Position switches are slid into an air cylinder through an open channel in its front cap. A removable cover must close that channel against dirt, and keep the switches from sliding out.

- The channel is 29 mm long, 26 mm wide and 10 mm deep, open at the top and at both ends.
- Below its floor runs a step 16 mm wide and 6.5 mm deeper, which leads to the switch slots and must be closed at the front.
- In the middle of each side wall is an undercut 0.45 mm deep and about 10 mm long, reaching 1.6 mm up from the floor.
- The top should lie flush with the cap.
- A user fits it by hand and removes it with a small screwdriver, many times.
- It carries no load; -10 to 60 °C.
- 600 a year.

The cover must snap in and come out again many times, which suits a moulded piece in tough PA6. It is a shell 29 x 25.8 x 10 mm with 1.5 mm walls, open below and drafted 0.6° to leave the mould.

Each side wall has an 8 mm wide arm, freed by two 2 mm slits. Without the slits the whole wall would have to bend. At the foot of each arm a barb stands out 0.45 mm and reaches 0.35 mm into the cap's undercut. Its upper side slopes at 45°, so a lift pushes the arm inward instead of shearing the barb.

A 6 mm wide notch in one end takes the screwdriver. At the other end a tab 15.6 mm wide reaches 6.2 mm down into the step and closes the switch slots. It stops 0.3 mm above the step's floor, so the cover still seats on the channel.

The part in CadQuery (millimetres):

```python
"""Cap insert. Open below; x runs along the rod, z = 0 lies on the channel's ledge. The barbs' backs slope at 45 degrees, so that it lifts off with about 30 N."""

import cadquery as cq

DRAFT = 0.6
CAP_L = 29
CHANNEL_W, CHANNEL_DEPTH = 26, 10
SWITCH_SLOT_DEPTH = 6.5
INSERT_L, INSERT_WALL, INSERT_STEP_W = CAP_L, 1.5, 16
BARB_L = 8
BARB_H = 1.2
BARB_OUT = 0.45
SLIT_W, SLIT_DRAFT, PRY_W = 2, 3, 6  # slits free the barbs' arms; a notch takes a screwdriver
ON_FLOOR = (True, True, False)
INSERT_W = CHANNEL_W - 0.2


def insert_slits():
    return (
        cq.Workplane("XY")
        .rarray(BARB_L + SLIT_W, 1, 2, 1)
        .rect(SLIT_W, CHANNEL_W + 4)
        .extrude(CHANNEL_DEPTH - INSERT_WALL - 1, taper=SLIT_DRAFT)
    )


tab, barb = SWITCH_SLOT_DEPTH - 0.3, [(INSERT_W / 2, 0), (INSERT_W / 2 + BARB_OUT, BARB_H - 0.3), (INSERT_W / 2 + BARB_OUT, BARB_H), (INSERT_W / 2 - 0.1, BARB_H + BARB_OUT + 0.1)]

body = (
    cq.Workplane("XY")
    .box(INSERT_L, INSERT_W, BARB_H, centered=ON_FLOOR)
    .faces(">Z")
    .workplane()
    .rect(INSERT_L, INSERT_W)
    .extrude(CHANNEL_DEPTH - BARB_H, taper=DRAFT)
)
barbs = (
    cq.Workplane("YZ")
    .polyline(barb + [(-y, z) for y, z in barb[::-1]])
    .close()
    .extrude((BARB_L + SLIT_W) / 2, both=True)
)
cavity = (
    cq.Workplane("XY")
    .placeSketch(
        cq.Sketch()
        .rect(INSERT_L - 2 * INSERT_WALL, INSERT_W - 2 * INSERT_WALL)
        .vertices()
        .fillet(0.8)
    )
    .extrude(CHANNEL_DEPTH - INSERT_WALL, taper=DRAFT)
)
pry_notch = (
    cq.Workplane("XY", origin=(-INSERT_L / 2, 0, 0))
    .box(4 * INSERT_WALL, PRY_W, BARB_H, centered=ON_FLOOR)
)
# closes the end of the switch slots
slot_end = (
    cq.Workplane("XY", origin=((INSERT_L - INSERT_WALL) / 2, 0, 0))
    .rect(INSERT_WALL, INSERT_STEP_W - 0.4)
    .extrude(-tab, taper=DRAFT)
)
groove = (
    cq.Workplane("XY", origin=(INSERT_L / 2 - 7, 0, CHANNEL_DEPTH))
    .box(0.6, INSERT_W, 0.5)
)

body = body.union(barbs).cut(cavity)
body = body.faces("|Z").faces(">Z[-2]").edges().fillet(0.6)

result = body.cut(insert_slits()).cut(pry_notch).union(slot_end).cut(groove)
```
